One side of a robot's tilting hand turns on this pivot, while a separate 30 mm drive shaft turns inside it. Measure from the end that sits in the hand.

- The hand offers a recess of 55.03 mm, 3 mm deep. Behind it is an iron wall 8 mm thick for threads, with a 36 mm hole in the middle. Flange sealant closes the joint.
- A needle bearing for the shaft, 37 mm outside and 20 mm long, sits at 0 to 20 mm.
- A lip seal runs on a 55 mm track at 6 to 13 mm.
- A taper roller cone, 55 mm bore, sits at 13 to 30 mm. It is set by a 0.5 mm shim on its outer side.
- A needle thrust bearing, 60 x 85 mm, starts at 34.5 mm behind another 0.5 mm shim. It pushes toward the hand and must be centred.
- Inside that bearing's bore, the hub of a gear on the shaft starts at 36.5 mm and turns with the shaft.
- Peak radial load 5 kN. Gear oil.
- Quantity: 1,200 a year.

Everything here is round and concentric, so it is turned from 42CrMo4, hardened, and ground where the bearing and the seal run.

The 55 mm journal runs to 30.5 mm and ends at a shoulder for the shim. A flange 84 mm across follows. Its outer face at 34 mm backs the thrust bearing over nearly its whole width, and a 59.8 mm pilot, 2 mm high, centres it. Inside, the first 20 mm are bored for the needle bearing, and the rest is 32 mm, which clears the shaft.

The screws have to pass through the wall between the 37 mm bore and the 55 mm journal. On a 46 mm circle a 5.3 mm hole leaves just under 1.9 mm on either side, so M5 is the largest size that I accept, and I use eight. Their heads sink flush with the pilot's end and lie inside the thrust bearing's bore.

CAD program (build123d, mm):

```python
"""Hollow trunnion."""

import math
from collections import namedtuple
from build123d import *

PX, PY, PZ = Vector(1, 0, 0), Vector(0, 1, 0), Vector(0, 0, 1)
Holes = namedtuple("Holes", "at out d depth kind through sink", defaults=("clear", True, None))


def facing(origin, normal):
    """The plane through origin that looks along normal."""
    across = PY if abs(normal.X) > 0.9 else PX
    return Plane(Vector(origin), across - normal * across.dot(normal), normal)


def polar(radius, angle):
    return radius * math.cos(math.radians(angle)), radius * math.sin(math.radians(angle))


def circle_of(centre, normal, diameter, count, start=None):
    """Points on a bolt circle; by default they straddle the centre lines."""
    start = 180 / count if start is None else start
    return [facing(centre, normal).from_local_coords(polar(diameter / 2, start + 360 * k / count)) for k in range(count)]


LEAD_IN = 0.5
SLIP = 0.025
BEARING_FIT = 0.016
SHIM = 0.5
PITCH = {3: 0.5, 4: 0.7, 5: 0.8, 6: 1, 8: 1.25, 10: 1.5, 12: 1.75, 16: 2, 20: 2.5}
DRAW_HOLE = 14
B32911 = (55, 80, 17)
HK3020 = (30, 37, 20)
AXK6085 = (60, 85, 5)


def housed(bearing):
    """Diameter of the bore in iron or steel that takes a bearing."""
    return bearing[1] - BEARING_FIT / (1 if bearing[1] > 35 else 2)


def journal(bearing):
    """Radius of the shaft that takes a bearing."""
    return (bearing[0] + BEARING_FIT / (1 if bearing[0] > 35 else 2)) / 2


TRUNNION_BOLTS, TRUNNION_DOWELS = ((38, 6, 10), (46, 8, 5)), (43, 3, 0)


def trunnion_dowels(at, out):
    return Holes(circle_of(at, out, *TRUNNION_DOWELS), out, 6, 8.5, "ream", False)


TRUNNION, TRUNNION_L = [(journal(B32911), 0), (journal(B32911), 30 + SHIM), (31, 30 + SHIM)], (47, 36)
TRUNNIONS = ([(0, 0), *TRUNNION, (31, TRUNNION_L[0]), (10 - SLIP, TRUNNION_L[0]), (10 - SLIP, TRUNNION_L[0] + 10), (0, TRUNNION_L[0] + 10)],
             [(housed(HK3020) / 2, 0), *TRUNNION, (31, 31.5), (42, 31.5), (42, 34), (AXK6085[0] / 2 - 0.1, 34), (AXK6085[0] / 2 - 0.1, TRUNNION_L[1]), (16, TRUNNION_L[1]), (16, HK3020[2]), (housed(HK3020) / 2, HK3020[2])])
TRUNNION_HOLES = ([Holes(circle_of(PZ * TRUNNION_L[0], PZ, *TRUNNION_BOLTS[0][:2]), PZ, 10.5, TRUNNION_L[0]), trunnion_dowels(PZ * TRUNNION_L[0], PZ), trunnion_dowels((0, 0, 0), -PZ),
                   Holes([PZ * (TRUNNION_L[0] + 10)], PZ, DRAW_HOLE, TRUNNION_L[0] + 10)],
                  [Holes(circle_of((0, 0, 31), PZ, *TRUNNION_BOLTS[1][:2]), PZ, 5.3, 31, sink=(9, 6))])


def broken(profile, edge=LEAD_IN, sharp=None):
    """The half section with its square outside corners chamfered, but for those at radius sharp."""
    area = sum(a[0] * b[1] - b[0] * a[1] for a, b in zip(profile, profile[1:] + profile[:1]))
    out = []
    for a, b, c in zip(profile[-1:] + profile[:-1], profile, profile[1:] + profile[:1]):
        p, q = Vector(b[:2]) - Vector(a[:2]), Vector(c[:2]) - Vector(b[:2])
        square = p.normalized().cross(q.normalized()).Z * math.copysign(1, area) > 0.99
        if edge and square and len(b) == 2 and b[0] not in (0, sharp) and min(p.length, q.length) > 2.5 * edge:
            out += [tuple(Vector(b) - p.normalized() * edge)[:2], tuple(Vector(b) + q.normalized() * edge)[:2]]
        else:
            out.append(b)
    return out if area > 0 else out[::-1]


def outline(points, plane=Plane.XY):
    """A polygon; a third number rounds that corner."""
    with BuildSketch(plane) as sketch:
        Polygon(*(p[:2] for p in points), align=None)
        for p in points:
            if len(p) > 2:
                fillet(sketch.vertices().sort_by_distance((*p[:2], 0))[0], p[2])
    return sketch.sketch


def turned(profile, at=(0, 0, 0), axis=PZ, mode=Mode.ADD):
    plane = facing(at, axis)
    revolve(outline(profile, Plane(plane.origin, plane.x_dir, -plane.y_dir)), Axis(plane.origin, axis), mode=mode)


def drill_size(holes):
    """Diameter and full depth of the drill that makes these holes."""
    if holes.kind == "tap":
        return round((holes.d - PITCH[holes.d]) * 20) / 20, holes.depth + 2 * PITCH[holes.d]
    return (holes.d - 0.2, holes.depth + 1) if holes.kind == "ream" else (holes.d, holes.depth)


def drilled(*sets):
    bits = []
    for holes in sets:
        r, (d, depth) = holes.d / 2, drill_size(holes)
        top = [(0, holes.sink[1]), (holes.sink[0] / 2, holes.sink[1]), (holes.sink[0] / 2, 0), (r, 0)] if holes.sink else [(0, 0.2), (r, 0.2)]
        end = [(r, -holes.depth - 0.5), (0, -holes.depth - 0.5)] if holes.through else [(r, -holes.depth), (d / 2, -holes.depth), (d / 2, -depth), (0, -depth - (0.3 if holes.kind == "mark" else 0.18) * d)]
        with BuildPart() as bit:
            turned(top + end)
        bits += [facing(p, holes.out).location * bit.part for p in holes.at]
    add(bits, mode=Mode.SUBTRACT, clean=False)


def lathe_piece(profile, *holes):
    with BuildPart() as piece:
        turned(broken(profile))
        if holes:
            drilled(*holes)
    return piece.part


result = lathe_piece(TRUNNIONS[1], *TRUNNION_HOLES[1])
```
